This tray closes the end of a child's prosthetic socket and holds the battery behind the arm's lock. Datum: outside of its floor, z = 0, on the arm's axis.

- It is bonded into a socket bore 52.4 mm across.
- Battery: 25 (x) x 37 x 12 mm, on 1 mm foam tape.
- A circuit board 48.6 mm across lies with its underside at z = 18.4. Four M2 screws at x = ±15.4, y = ±6.5 come through it from the front and must be removable many times.
- These screws also carry the forearm: a child's lean puts up to 120 N of pull on one of them.
- The cap's ring, 49.4 to 52 mm across, ends at z = 19.2 and must squeeze a 1.5 mm sponge ring to 1 mm.
- Three lead grommets for 5.5 mm holes in a 1.5 mm wall, at (18.5, 0), (-18.5, 0) and (15.5, -13.5).
- Sweat outside; 50 a year.

The tray needs posts, ribs and holes in one thin piece, and fifty a year don't pay for a mould, so it is sintered in PA12 and used as printed, but for the fit of its outside.

The outside is 52.2 mm across, which leaves 0.1 mm a side for glue. Sintering can stray by 0.3 mm at this size, so each tray is tried dry in its socket and sanded until it slides in. Floor and wall are 1.5 mm, as the grommets need. The rim stops at z = 18.2, so the cap's ring at 19.2 leaves the sponge its 1 mm.

Four 6 mm posts rise to the board at 18.4. Each takes an M2 insert, since threads in nylon would wear with repeated opening. 120 N over the insert's surface, π x 3 x 4 = 38 mm², is about 3 MPa, where sintered PA12 bears over 20 in shear. The hole runs 2 mm deeper than the insert, for the screw's tip. It is 2.7 mm across, and the insert is pressed in hot, so the knurl bites 0.15 mm a side. In a hole of 3 mm, as wide as the insert, it would have nothing to bite and the 120 N wouldn't be held. If the insert's maker gives another size, the hole takes that. A rib ties each post to the wall against side load. The posts are trimmed on the battery's side, where the pack has 0.3 mm of room.

CAD program (OpenSCAD, mm):

```openscad
// Battery housing. The outside of its floor lies at z = -31 here, so add 31 to get heights from the datum.

$fn = 180;

INSERT_D = 3;
INSERT_L = 4;
INSERT_HOLE_D = 2.7;  // the insert's knurl is pressed in hot and bites 0.15 a side
SEAM_Z = -11;
SOCKET_BORE_R = 26.2;
HOUSING_FLOOR_Z = -31;
HOUSING_WALL = 1.5;
HOUSING_R = SOCKET_BORE_R - 0.1;
HOUSING_CHAMFER = 0.4;
GASKET_FITTED = 1;
CAP_PILOT_L = 0.8;
HOUSING_RIM_Z = SEAM_Z - CAP_PILOT_L - GASKET_FITTED;
GROMMET_HOLE_D = 5.5;
BATTERY_W = 25;
BATTERY_L = 37;
CAP_SCREW_X = 15.4;
CAP_SCREW_Y = 6.5;
RIB_L = 9;
BOARD_T = 1.6;
INTERFACE_BOARD_Z = SEAM_Z - BOARD_T;
ELECTRODE_SOCKET_X = 18.5;
INPUT_SOCKET_AT = [15.5, -13.5];
CAP_SCREWS = [for (sx = [1, -1], sy = [1, -1]) [sx * CAP_SCREW_X, sy * CAP_SCREW_Y]];
GROMMET_SEATS = [[ELECTRODE_SOCKET_X, 0], [-ELECTRODE_SOCKET_X, 0], INPUT_SOCKET_AT];

floor_z = HOUSING_FLOOR_Z + HOUSING_WALL;
eps = 0.01;

module shell() {
    rotate_extrude()
        polygon([
            [0, HOUSING_FLOOR_Z],
            [HOUSING_R - HOUSING_CHAMFER, HOUSING_FLOOR_Z],
            [HOUSING_R, HOUSING_FLOOR_Z + HOUSING_CHAMFER],
            [HOUSING_R, HOUSING_RIM_Z],
            [HOUSING_R - HOUSING_WALL, HOUSING_RIM_Z],
            [HOUSING_R - HOUSING_WALL, floor_z],
            [0, floor_z]
        ]);
}

// ribs to the wall
module ribs() {
    translate([0, 0, floor_z - eps])
        linear_extrude(HOUSING_RIM_Z - floor_z + eps)
            for (p = CAP_SCREWS)
                translate([p.x + sign(p.x) * RIB_L / 2, p.y])
                    square([RIB_L, HOUSING_WALL], center = true);
}

module screw_posts() {
    translate([0, 0, floor_z - eps])
        linear_extrude(INTERFACE_BOARD_Z - floor_z + eps)
            difference() {
                for (p = CAP_SCREWS)
                    translate(p) circle(INSERT_D);
                square([BATTERY_W + 0.6, BATTERY_L], center = true);
            }
}

module housing() {
    difference() {
        union() {
            shell();
            ribs();
            screw_posts();
        }
        for (p = CAP_SCREWS)
            translate([p.x, p.y, INTERFACE_BOARD_Z - INSERT_L - 2])
                cylinder(h = INSERT_L + 2 + eps, d = INSERT_HOLE_D);
        for (p = GROMMET_SEATS)
            translate([p.x, p.y, HOUSING_FLOOR_Z - eps])
                cylinder(h = HOUSING_WALL + 2 * eps, d = GROMMET_HOLE_D);
    }
}

housing();
```
